At a robot's elbow, the arm's head ends in a flat round face 168 mm across, with an open cup 128 mm wide and about 40 mm deep over the joint's screws. The part closes the cup against cardboard dust and comes off when those screws are checked. It also carries a bought clip for two cable sleeves, held by one M6 screw that stands 30 mm from the middle of the thicker sleeve; that sleeve should cross the elbow's axis, which is the centre of the face, so that bending the joint pulls on it least. It is in plain view on a painted machine, and 200 are needed a year.

A dust lid with a light clip on it needs no more than flat sheet: 2 mm DC01, laser-cut and powder-coated in the arm's colour.

The disc is 162 mm across, 3 mm inside the rim of the face all round, so a small offset in the casting doesn't show as an overhang. Six M4 screws sit on a 147 mm circle, roughly midway between the cup's edge at 128 mm and the disc's own edge, where the casting has metal for threads.

The clip's 6.6 mm hole is 30 mm from the centre, which puts the thick sleeve across the elbow's axis. The screw goes through to a nut behind the sheet, since 2 mm is too thin for an M6 thread. The cup has ample depth for that nut.

CAD program (CadQuery, mm):

```python
"""Head cover."""

import cadquery as cq

CLEAR = {3: 3.4, 4: 4.5, 5: 5.5, 6: 6.6, 8: 9, 10: 11, 12: 13.5, 16: 17.5}
HEAD_R = 84
COVER_T = 2
GREY_IN_CLIP = (30, 14)


def ring(plane, d, count):
    """A bolt circle that straddles the centre line."""
    return plane.polarArray(d / 2, 180 / count, 360, count)


HEAD_COVER_CIRCLE = 147

cover = cq.Workplane("XY").circle(HEAD_R - 3).extrude(COVER_T)

# screws
cover = ring(cover.faces(">Z").workplane(origin=(0, 0, COVER_T)), HEAD_COVER_CIRCLE, 6).hole(CLEAR[4])

# clip screw
cover = (
    cover.faces(">Z")
    .workplane(origin=(0, 0, COVER_T))
    .pushPoints([(0, -GREY_IN_CLIP[0])])
    .hole(CLEAR[6])
)

result = cover
```
